- Holds two hose stubs where dust hoses pass through a machine's rear wall.
- Datum: midway between the stubs, on the wall's inner face.
- Wall: 2 mm sheet with two 50 mm holes, centred 75 mm left and right.
- Stubs: steel tube, 38 mm outside, 1.5 mm wall, passing square through the middle of those holes and ending 31 mm behind the wall's inner face.
- The part goes on the inside and has to close the gap round each stub.
- All tightening is done from outside.
- Load: a customer's hose tugged sideways, 100 N at the end of one stub. Suction is 0.2 bar.
- Yearly need: 120.

Both stubs go on one plate, so their spacing is set before they reach the wall. It is laser cut from S235, 312 × 78 × 4 mm, and covers each 50 mm wall hole with 14 mm to spare above and below.

The stub holes are 38.2 mm: the tubes slip in, stand square and are welded. Four millimetres suits that weld better than the wall's 2 mm sheet would, and gives M4 nearly six threads. Four tapped holes at ±144 and ±28 mm take screws from outside, so no nuts are needed.

A 100 N tug at 31 mm is 3.1 N m. Over screw rows 56 mm apart that is 55 N a row, even if the tug is up or down. Corners have a 5 mm radius, and the plate is powder coated with its tubes.

The model, in FreeCAD:

```python
"""Port plate."""

import FreeCAD as App
import Part
from FreeCAD import Vector

FRONT = Vector(0, -1, 0)


def pm(half, middle=0):
    """The two places at half to each side of middle."""
    return middle - half, middle + half


PORT_X = 75
PORT_PLATE = (312, 78)
PORT_T = 4
PORT_SCREWS = [Vector(x, 0, z) for x in pm(144) for z in pm(28)]
HOSE_BORE = 38


def drill(shape, points, way, d, depth):
    return shape.cut([Part.makeCylinder(d / 2, depth, p, way) for p in points])


def make_port_plate():
    w, h = PORT_PLATE
    plate = Part.makeBox(w, PORT_T, h, Vector(-w / 2, -PORT_T, -h / 2))
    corners = [e for e in plate.Edges if e.BoundBox.YLength > PORT_T / 2]
    plate = plate.makeFillet(5, corners)
    plate = drill(plate, [Vector(x, 0, 0) for x in pm(PORT_X)], FRONT, HOSE_BORE + 0.2, PORT_T)
    plate = drill(plate, PORT_SCREWS, FRONT, 4, PORT_T)
    return plate


result = make_port_plate()
Part.show(result)
```
